A hexagonal pedestal of 12 mm steel, 750 mm across its outer flats, needs its upper rim closed around a slewing ring that is carried by another plate further down. Taking the shell's upper edge as zero, the ring's fixed outer part is 718 mm across and rises to 23 mm, and a turning disc of 930 mm has its underside at 30 mm; weld spatter falls on the place, no load of the ring comes onto this part, and it must hold the thin shell's rim in shape. The ring is lowered in after welding and painting, and 20 pedestals are built a year.

What is wanted is a stiff collar that stays clear of both ring and disc. One laser-cut plate of 20 mm S355 sits on the shell's edge. It ends 10 mm below the turning disc, and the fixed ring stands 3 mm above it.

The bore is 724 mm, 3 mm clear of the ring all round. That absorbs weld distortion and paint, so the bore needs no machining, and it leaves only a narrow gap for spatter.

Outside, the hexagon is 800 mm across flats and stands 25 mm past the shell. The overhang gives the welder a corner for a fillet from below. The narrowest part of the collar, at the flats, is 38 mm wide. The corners are rounded to 24 mm, and the outer edges are dressed because hands meet them.

The model, in CadQuery:

```python
"""Pedestal top."""

import math

import cadquery as cq

EDGE_BREAK = 0.3  # long cut edges that a hand meets are dressed before painting
SHELL_R = 24
TOP_T, TOP_HALF, TOP_BORE = 20, 400, 724

top = (
    cq.Workplane("XY")
    .polygon(6, 2 * TOP_HALF / math.cos(math.pi / 6))
    .extrude(TOP_T)
    .edges("|Z")
    .fillet(SHELL_R)
    .faces("<Z or >Z")
    .edges()
    .chamfer(EDGE_BREAK)
    .faces(">Z")
    .workplane(origin=(0, 0, TOP_T))
    .hole(TOP_BORE)
)

result = top
```
